A countertop machine has a round steel floor and a thin sheet drum that drops over it. Small blocks round the edge tie the two together. The drum's own weight rests on the floor.

Datum: the machine's axis and the floor's top face.

- Drum: inside radius 148.8 mm, 1.2 mm sheet, one 4.5 mm hole per block, 5 mm above the floor; M4 × 12 screw from outside.
- Floor: 5 mm steel with two 4.5 mm holes per block, 7.5 mm either side of its centreline and 142 mm out along it; M4 × 14 screws from below.
- The drum is lowered from above and must not catch.
- Other fittings on the floor reach out to a radius of 135 mm.
- Load: someone lifts the 20 kg machine by its drum and two blocks take it all, 100 N each.
- 240 a year.

The block has to take three M4 screws in two directions without their threads meeting. I cut it from 10 mm 6061 plate by laser, because the outer face must follow the drum and a laser cuts that curve at no extra cost. Its radius is 148.65 mm, which leaves 0.15 mm for the drum to slide past if the block sits centred on its holes. But the floor's 4.5 mm holes let it shift 0.25 mm, and a block set fully outward stands 0.1 mm in the drum's way. So each block must be held inward against its floor screws while they are tightened, which leaves up to 0.4 mm.

It is 26 mm wide and 13 mm deep, so its back stays at 135.65 mm, or 135.4 mm when held fully inward, clear of the other fittings. The two floor threads go right through the 10 mm height and the screws engage 9 mm of it. The drum's thread runs between them at mid-height, with 3.5 mm of metal on each side. The 100 N lift is 50 N per floor screw, or about 100 N as the block pries on its back edge, which is little for M4.

A 1 mm chamfer round the top edge, milled afterwards, leads the drum on. The upright corners are rounded 1.5 mm.

The model, in build123d:

```python
"""Shell block."""

from build123d import *

BLOCK_W, BLOCK_DEEP, BLOCK_H = 26, 13, 10
BLOCK_PITCH, BLOCK_R, BLOCK_LEAD = 15, 142, 1
SHEET = 1.2
DRUM_R = 150
WALL_R = DRUM_R - SHEET
RING_R = WALL_R - 0.15
DOWN = (Align.CENTER, Align.CENTER, Align.MAX)
CUT = Mode.SUBTRACT


def radial(azimuth, radius, z):
    """A frame on the drum: x along the arc, y up, z outward."""
    return Rot(0, 0, azimuth) * Pos(0, -radius, z) * Rot(90, 0, 0)


BLOCK_HOLES = [(x, -BLOCK_R) for x in (-BLOCK_PITCH / 2, BLOCK_PITCH / 2)]


def hole(d, depth):
    Cylinder(d / 2, depth, align=DOWN, mode=CUT)


with BuildPart() as block:
    with BuildSketch():
        Circle(RING_R)
        with Locations((0, BLOCK_DEEP - RING_R)):
            Rectangle(BLOCK_W, 2 * BLOCK_DEEP, align=(Align.CENTER, Align.MAX), mode=Mode.INTERSECT)
    extrude(amount=BLOCK_H)
    fillet(block.edges().filter_by(Axis.Z), 1.5)
    chamfer(block.edges().group_by(Axis.Z)[-1], BLOCK_LEAD)
    with Locations(*BLOCK_HOLES):
        Hole(4 / 2)
    with Locations(radial(0, RING_R, BLOCK_H / 2)):
        hole(4, BLOCK_DEEP)

result = block.part
```
